A benchtop spin coater needs a lid that guards the spinning substrate and holds the window over it, 300 a year, near resist and acetone. From the spindle axis the deck reaches 128 mm ahead, 131 mm behind and 126 mm to each side, with a 215 mm bowl flange standing 0.8 mm proud round a 190 mm mouth; the lid takes a glazing pack of 150 mm diameter and 7 mm thickness, a 186/140 x 3 mm clamping ring below it (four M3 at 87 mm radius), two hinges 65 mm long and 4.2 mm high when shut (74 mm left and right, pins 135 mm behind, three M3 each at 23 mm pitch, 119 mm behind), four 15 x 3 mm rubber pads, and an 8 x 3 mm switch magnet 103 mm right and 98 mm ahead. Opening it from the front must take under 15 N, against 1.4 N m of hinge friction and with 0.3 kg of glazing and fittings.

The 15 N limit decides the material. Milled from 6061 plate, the lid weighs 1.1 kg, or 1.4 kg complete. With its weight 0.13 m from the pins, that is 1.8 N m; the finger recess, 0.248 m out, takes (1.8 + 1.4) / 0.248 = 12.9 N. A steel plate of this shape weighs 3.2 kg and would need over 20 N.

The glazing sets the thickness: 1.5 mm for the ring's seat, 7 mm for the pack and a 1.5 mm lip above make 10 mm. The lip overlaps the pack by 5 mm all round, so a thrown fragment presses the pack against metal. All threads are blind and start from below, which leaves no screw hole in the top.

The pads sit 1.5 mm deep and hold the lid 1.5 mm over the deck, 0.7 mm clear of the bowl's flange. The ring hangs 1.5 mm lower, level with the deck, and clears the bowl's mouth by (190 - 186) / 2 = 2 mm all round. The hinge seats are therefore 4.2 - 1.5 = 2.7 mm deep. The front right pad covers the magnet's pocket. The lid is powder coated with the threads masked.

CAD program (build123d, mm):

```python
"""Lid. Origin: its underside, at the window's middle."""

import math
from build123d import *

WIDTH = 255
DEPTH = 312
HEIGHT = 199
EDGE_R = 20  # the four long edges
FOOT_H = 9
KNEE_Z = 106.5  # the front begins to slope here
SLOPE = 33  # from upright
DECK_Z = 187.5
AXIS_Y = 181  # spindle, bowl and window
PITCH = {2: 0.4, 3: 0.5, 4: 0.7, 5: 0.8}  # ISO 261 coarse threads
THREAD_MOUTH, THREAD_RUN_OUT = 0.2, 2  # chamfer of a tapped hole, and the pitches that its core is drilled deeper
DRILL_POINT = 140  # carbide drills
LID_T = 10
LID_Z = HEIGHT - LID_T
GRIP_W, GRIP_H, GRIP_Y = 45, 5, 68  # finger recess, and its back wall
RECESS_R = 3  # corners of the finger recess and the hinges' seats
WINDOW_D = 140
PANE_D, PANE_T, GUARD_T = 150, 2, 3  # glass against the solvents, and polycarbonate over it against splinters
PANE_GASKET_SET = 1
RING_D = 186
RING_SUNK = 1.5
RING_SCREW_R = 87
PAD_D, PAD_T = 15, 3
PAD_X, PAD_Y = 103, 98  # from the window's middle
PAD_SUNK = PAD_T - (LID_Z - DECK_Z)
MAGNET_D, MAGNET_T = 8, 3  # above the front right pad
HINGE_X = 74
HINGE_L = 65
HINGE_LEAF = 22
HINGE_T = 2
HINGE_SHUT = 0.2  # between the leaves
HINGE_HOLE_Y, HINGE_HOLE_PITCH = 16, 23
HINGE_Y = DEPTH + 4
HINGE_SUNK = 2 * HINGE_T + HINGE_SHUT - (LID_Z - DECK_Z)
RING_THREAD, HINGE_THREAD = 6, 4.8  # depth of the lid's blind M3 holes
PANE_SEAT_D, PANE_SUNK = PANE_D + 0.8, RING_SUNK + PANE_T + 2 * PANE_GASKET_SET + GUARD_T
RING_SEAT_D, PAD_SEAT_D, MAGNET_SEAT_D = RING_D + 0.6, PAD_D + 0.4, MAGNET_D + 0.2
HINGE_SEAT_L, HINGE_SEAT_W = HINGE_L + 1, HINGE_LEAF + 0.5  # its width counts from the pin
UP = (Align.CENTER, Align.CENTER, Align.MIN)
DOWN = (Align.CENTER, Align.CENTER, Align.MAX)


def circle_of(radius, count, start=0):
    return [(radius * math.cos(a), radius * math.sin(a)) for a in (math.radians(start + k * 360 / count) for k in range(count))]


def slope_y(z):
    """The sloped front's outer face at height z."""
    return (z - KNEE_Z) * math.tan(math.radians(SLOPE))


HINGE_SCREWS = [(s * HINGE_X + k * HINGE_HOLE_PITCH, HINGE_Y - HINGE_HOLE_Y) for s in (-1, 1) for k in (-1, 0, 1)]
RING_SCREWS = circle_of(RING_SCREW_R, 4, 45)
PADS = [(x, y) for x in (-PAD_X, PAD_X) for y in (-PAD_Y, PAD_Y)]


def case_section(inset=0):
    """The case seen from the front."""
    with BuildSketch() as section:
        with Locations((0, (FOOT_H + HEIGHT) / 2)):
            RectangleRounded(WIDTH - 2 * inset, HEIGHT - FOOT_H - 2 * inset, EDGE_R - inset)
    return section.sketch


def turned(*points):
    """The body of revolution about z of an outline of (radius, height)."""
    with BuildPart() as body:
        with BuildSketch(Plane.XZ):
            Polygon(*points, align=None)
        revolve(axis=Axis.Z)
    return body.part


def drilled(d, depth):
    """A blind hole down from z = 0, with the drill's point."""
    return turned((0, 0), (0, -depth - d / 2 / math.tan(math.radians(DRILL_POINT / 2))), (d / 2, -depth), (d / 2, 0))


def tapped(d, depth):
    """A blind thread down from z = 0, with its chamfer and the deeper core hole."""
    with BuildPart() as hole:
        add(drilled(d - PITCH[d], depth + THREAD_RUN_OUT * PITCH[d]))
        Cylinder(d / 2, depth, align=DOWN)
        Cone(d / 2, d / 2 + THREAD_MOUTH, THREAD_MOUTH, align=DOWN)
    return hole.part


rear = DEPTH - AXIS_Y
with BuildPart() as lid:
    with BuildSketch(Plane.YZ):
        Polygon((slope_y(LID_Z) - AXIS_Y, 0), (rear, 0), (rear, LID_T), (slope_y(HEIGHT) - AXIS_Y, LID_T), align=None)
    extrude(amount=WIDTH / 2, both=True)
    with BuildSketch(Plane.XZ):
        with Locations((0, -LID_Z)):
            add(case_section())
    extrude(amount=DEPTH, both=True, mode=Mode.INTERSECT)
    Hole(WINDOW_D / 2)
    Cylinder(PANE_SEAT_D / 2, PANE_SUNK, align=UP, mode=Mode.SUBTRACT)
    Cylinder(RING_SEAT_D / 2, RING_SUNK, align=UP, mode=Mode.SUBTRACT)
    with BuildSketch():  # finger recess
        with Locations((0, -AXIS_Y)):
            RectangleRounded(GRIP_W, 2 * GRIP_Y, RECESS_R)
    extrude(amount=GRIP_H, mode=Mode.SUBTRACT)
    with BuildSketch():  # seats of the hinges
        with Locations(*[(s * HINGE_X, HINGE_Y - AXIS_Y) for s in (-1, 1)]):
            RectangleRounded(HINGE_SEAT_L, 2 * HINGE_SEAT_W, RECESS_R)
    extrude(amount=HINGE_SUNK, mode=Mode.SUBTRACT)
    with Locations(*PADS):
        Cylinder(PAD_SEAT_D / 2, PAD_SUNK, align=UP, mode=Mode.SUBTRACT)
    with Locations((PAD_X, -PAD_Y, PAD_SUNK)):
        Cylinder(MAGNET_SEAT_D / 2, MAGNET_T, align=UP, mode=Mode.SUBTRACT)
    with Locations(*[Pos(x, y, RING_SUNK) * Rot(180, 0, 0) for x, y in RING_SCREWS]):
        add(tapped(3, RING_THREAD), mode=Mode.SUBTRACT)
    with Locations(*[Pos(x, y - AXIS_Y, HINGE_SUNK) * Rot(180, 0, 0) for x, y in HINGE_SCREWS]):
        add(tapped(3, HINGE_THREAD), mode=Mode.SUBTRACT)

result = lid.part
```
